- Closes the opening of a scrubber's recovery tank while a fan draws up to 11 kPa of vacuum in it. 200 a year.
- Lifted off by hand for cleaning, with no fasteners to lose.
- Datum: the middle of the opening, on the tank's flat top.
- A soft bulb seal, 8.5 mm high, runs round the opening. Its outline is 359 mm fore and aft by 404 mm across. It should be pressed down by about 2 mm.
- Features of the tank that may locate the cover: a groove across the top, from 193 to 237 mm ahead at its mouth and 40 mm deep, and the tank's rear face, 208 mm behind.
- Room: a hinged lid closes 15 mm above the tank's top; the body's walls are 240 mm either side.
- Damp, with alkaline splashes.

Over the seal's outline, 11 kPa makes 0.359 × 0.404 × 11,000 = 1.6 kN. That is more than enough to hold the cover down, so it needs no latch, but it does need to be stiff.

I use 3 mm aluminium 5052-H32, cut by laser, deburred, flanged and powder-coated all over. Anodising wouldn't last, as alkali dissolves it. Treated as a plate supported at its edges it sees about 54 MPa and sags by some 5 mm at most. By the same sum, 2 mm sheet would more than double the stress. Steel of equal thickness would weigh nearly three times as much in the cleaner's hands.

The sheet is 456 mm wide and reaches 26 mm past the seal at each side. Front and rear edges are bent down by 22 mm. One flange drops into the groove and the other behind the rear face, so the cover finds its place fore and aft with a few millimetres of play. Sideways the body's walls stop it after 12 mm, when it still reaches 14 mm past the seal. The same flanges stiffen it.

CAD program (build123d, mm):

```python
"""Tank cover. One flange drops into the groove across the tank's top and one behind its rear face.

x points to the rear, and the middle of the opening is at x = 515; z = 0 lies on the pressed seal, about 6 mm above the tank's top.
"""

import math
from build123d import *

SEAT_HALF = 240
TANK_HALF = SEAT_HALF - 5
COVER_X = (316, 725)
COVER_T = 3
COVER_SKIRT = 22


def outline(corners):
    """A face through corners (x, y) or (x, y, radius)."""
    face = Face(Wire.make_polygon([c[:2] for c in corners]))
    for c in corners:
        if len(c) > 2:
            face = face.fillet_2d(c[2], [face.vertices().sort_by_distance((c[0], c[1], 0))[0]])
    return face if face.normal_at().Z > 0 else -face


def inset(corners, wall):
    """The corners (x, y, radius) of an anticlockwise outline, moved in by wall."""
    moved = []
    for a, b, c in zip(corners[-1:] + corners[:-1], corners, corners[1:] + corners[:1]):
        u, v = (Vector(*b[:2]) - Vector(*a[:2])).normalized(), (Vector(*c[:2]) - Vector(*b[:2])).normalized()
        p = Vector(*b[:2]) + Vector(-u.Y - v.Y, u.X + v.X) * (wall / (1 + u.dot(v)))
        moved.append((p.X, p.Y, *(r - wall * math.copysign(1, u.cross(v).Z) for r in b[2:])))
    return moved


def strip(line, thickness, radius):
    """The section of a bent sheet that lies on the left of line."""
    turns = [(b[0] - a[0]) * (c[1] - b[1]) - (b[1] - a[1]) * (c[0] - b[0]) for a, b, c in zip(line, line[1:], line[2:])]
    near = [line[0], *((*p, radius + thickness * (turn > 0)) for p, turn in zip(line[1:], turns)), line[-1]]
    ends = [(2 * a[0] - b[0], 2 * a[1] - b[1]) for a, b in ((line[0], line[1]), (line[-1], line[-2]))]
    return outline(near + inset([ends[0], *near, ends[1]], thickness)[-2:0:-1])


with BuildPart() as cover:
    with BuildSketch(Plane.XZ):
        add(strip([(COVER_X[0], -COVER_SKIRT), (COVER_X[0], 0), (COVER_X[1], 0), (COVER_X[1], -COVER_SKIRT)], COVER_T, COVER_T))
    extrude(amount=TANK_HALF - 7, both=True)

result = cover.part
```
